This body closes a KF40 vacuum port and carries a rotating shaft. Positions are mm from its flange face, minus towards vacuum.

- Port: face −3.9, recess Ø41.2, tube Ø39; standard clamp, O-ring 42×5.
- DIN 472 circlip 26×1.2 from −33.2; loose cover Ø25.9×2 from −32.
- Shaft seals Ø26×7 from −30 and −19.7, loose spacer between; they must push out towards vacuum.
- Floating bearing Ø32×9 from −10.2, free 1 mm each way.
- Fixed bearing Ø35×10 from 32.5, then 1 mm shim and DIN 472 circlip 35×1.5.
- Bracket rings Ø44.5 H7 at 8–12 and 37–45.
- Hubs turn beyond −39 and 52; the shaft is Ø14 at the seals.

Bearings bring 524 N (front), 274 N (rear) and 75 N thrust. Baked at 110 °C. We need 500 yearly.

Two neighbours set the outside on either side of the flange: the 39 mm tube allows a 38 mm nose, and the bracket wants 44.5 g6 seats. Over the front bearing that leaves a 3 mm wall.

I turn it from 304 bar, which is clean in vacuum and needs no tooling at 500 a year. Both bearing seats and the bracket seats come from one chucking, so they run true to each other.

The centring ring is part of the body. Its 41 mm spigot enters the recess, and its 3.9 mm web stops the port metal to metal, squeezing the 5 mm cord by 22%.

Inside, a 1.5 mm rib stops the outer seal. Its 18 mm bore clears the shaft and lets a drift push the seals out. The front bearing's seat is 11 mm long for its 9 mm ring, which gives the float. A shoulder at 32.5 takes the inward thrust. Behind the front circlip groove, a 20° lead-in guides the seals' rubber back into the bore.

CAD program (build123d, mm):

```python
"""Housing."""

import math
from build123d import *

TAN15, TAN20, TAN30 = (math.tan(math.radians(a)) for a in (15, 20, 30))
BREAK = 0.3  # broken edges
ROOT_R = 0.3  # turned inside corners
FLANGE_D, FLANGE_T = 55, 3
SPIGOT_D, SPIGOT_L = 41, 2
WEB_D, WEB_T = 44, 3.9  # the metal stop that sets the O-ring's squeeze
ORING_SEAT_D = 43
CORD = 5
NOSE_D, NOSE_Z, NOSE_CHAMFER = 38, -35, 1
BODY_D, REAR_Z, REAR_CHAMFER = 44.5 - 0.02, 48, 0.5  # two g6 seats for a motor bracket
WAIST_D, WAIST_FROM, WAIST_TO = 43.7, 13, 35
MOUTH_CHAMFER, MOUTH_R = 0.8, 1
SEAL_LEAD = 1  # leads the seals' jackets in again behind the circlip's groove
RIB_BORE, RIB_T = 18, 1.5  # the outer seal's stop, which also keeps its grease in
FREE_BORE = 32.4  # the bore is relieved between the bearing seats
FLOAT = 1  # the front seat runs so far past each side of its outer ring
FRONT_BORE = 32
FRONT_BEARING_W = 9
REAR_BORE = 35
REAR_BEARING_W = 10
SEAL_D = 26
SEAL_W = 7
SHIM_T = 1
FRONT_CLIP = dict(groove=27.2, slot=1.3, edge=1.8, t=1.2, lug=4.7, back=2.8, hole=2, gap=5.3)  # DIN 472
REAR_CLIP = dict(groove=37, slot=1.6, edge=3, t=1.5, lug=5.4, back=3.4, hole=2.5, gap=6.8)  # DIN 472
FRONT_SEAT, REAR_SEAT = FRONT_BORE + 0.01, REAR_BORE + 0.01  # H7, in which the outer rings slide
SEAL_SEAT = SEAL_D + 0.02  # H8
COVER_T = 2
SPACER_L = 3
SPACER_PLAY = 0.3  # takes up the seals' widths, so that neither is pressed onto the other
FRONT_CLIP_Z = NOSE_Z + FRONT_CLIP["edge"]
FRONT_COVER_Z = FRONT_CLIP_Z + FRONT_CLIP["t"]
INNER_SEAL_Z = FRONT_COVER_Z + COVER_T
SPACER_Z = INNER_SEAL_Z + SEAL_W + SPACER_PLAY
OUTER_SEAL_Z = SPACER_Z + SPACER_L
RIB_Z = OUTER_SEAL_Z + SEAL_W
FLOOR_Z = RIB_Z + RIB_T
FRONT_BEARING_Z = FLOOR_Z + FLOAT
REAR_GROOVE_Z = REAR_Z - REAR_CLIP["edge"] - REAR_CLIP["slot"]
REAR_CLIP_Z = REAR_Z - REAR_CLIP["edge"] - REAR_CLIP["t"]
SHIM_Z = REAR_CLIP_Z - SHIM_T
REAR_BEARING_Z = SHIM_Z - REAR_BEARING_W
NOSE = [(NOSE_D - 2 * NOSE_CHAMFER, NOSE_Z), (NOSE_D, NOSE_Z + NOSE_CHAMFER), (NOSE_D, -WEB_T - SPIGOT_L, ROOT_R),
        (SPIGOT_D - 2 * BREAK, -WEB_T - SPIGOT_L), (SPIGOT_D, -WEB_T - SPIGOT_L + BREAK), (SPIGOT_D, -WEB_T, ROOT_R), (WEB_D, -WEB_T)]
ORING_SEAT = [(WEB_D, -WEB_T + 0.2), (ORING_SEAT_D, -WEB_T + 1, CORD / 4), (ORING_SEAT_D, 0, ROOT_R)]
RIM = [(FLANGE_D - 2 * BREAK, 0), (FLANGE_D, BREAK)]
WAIST_RAMP = (BODY_D - WAIST_D) / 2
BODY = [(BODY_D - 2 * REAR_CHAMFER, REAR_Z), (BODY_D, REAR_Z - REAR_CHAMFER)]
WAIST = [(BODY_D, WAIST_TO), (WAIST_D, WAIST_TO - WAIST_RAMP), (WAIST_D, WAIST_FROM + WAIST_RAMP), (BODY_D, WAIST_FROM)]
FLANGE_BACK = [(BODY_D, FLANGE_T + (FLANGE_D - BODY_D) / 2 * TAN15, ROOT_R), (FLANGE_D, FLANGE_T, BREAK)]
FRONT_SEAT_Z = FRONT_BEARING_Z + FRONT_BEARING_W + FLOAT
BORE = [(REAR_SEAT + 2 * MOUTH_CHAMFER, REAR_Z), (REAR_SEAT, REAR_Z - MOUTH_CHAMFER), (REAR_SEAT, REAR_BEARING_Z, ROOT_R),
        (FREE_BORE + 2 * BREAK, REAR_BEARING_Z), (FREE_BORE, REAR_BEARING_Z - BREAK), (FREE_BORE, FRONT_SEAT_Z + (FREE_BORE - FRONT_SEAT) / 2 / TAN15),
        (FRONT_SEAT, FRONT_SEAT_Z), (FRONT_SEAT, FLOOR_Z, ROOT_R), (RIB_BORE, FLOOR_Z)]
LEAD_Z = FRONT_CLIP_Z + FRONT_CLIP["slot"]
SEAL_BORE = [(SEAL_SEAT + 2 * MOUTH_CHAMFER, NOSE_Z), (SEAL_SEAT, NOSE_Z + MOUTH_CHAMFER, MOUTH_R), (SEAL_SEAT, FRONT_CLIP_Z),
             (SEAL_SEAT + 2 * SEAL_LEAD * TAN20, LEAD_Z), (SEAL_SEAT, LEAD_Z + SEAL_LEAD), (SEAL_SEAT, RIB_Z, ROOT_R), (RIB_BORE, RIB_Z)]
UP = (Align.CENTER, Align.CENTER, Align.MIN)


def section(outline):
    """The half section within a closed outline."""
    with BuildSketch() as half:
        with BuildLine():
            Polyline(*[(d / 2, z) for d, z, *_ in outline], close=True)
        make_face()
        for d, z, *radius in outline:
            if radius:
                fillet(half.vertices().sort_by_distance((d / 2, z))[0], *radius)
    return half.sketch


with BuildPart() as housing:
    with BuildSketch(Plane.XZ):
        add(section(NOSE + ORING_SEAT + RIM + (BODY + WAIST + FLANGE_BACK)[::-1] + BORE + SEAL_BORE[::-1]))
    revolve(axis=Axis.Z)
    for clip, z in ((FRONT_CLIP, FRONT_CLIP_Z), (REAR_CLIP, REAR_GROOVE_Z)):
        with Locations((0, 0, z)):
            Cylinder(clip["groove"] / 2, clip["slot"], align=UP, mode=Mode.SUBTRACT)

result = housing.part
```
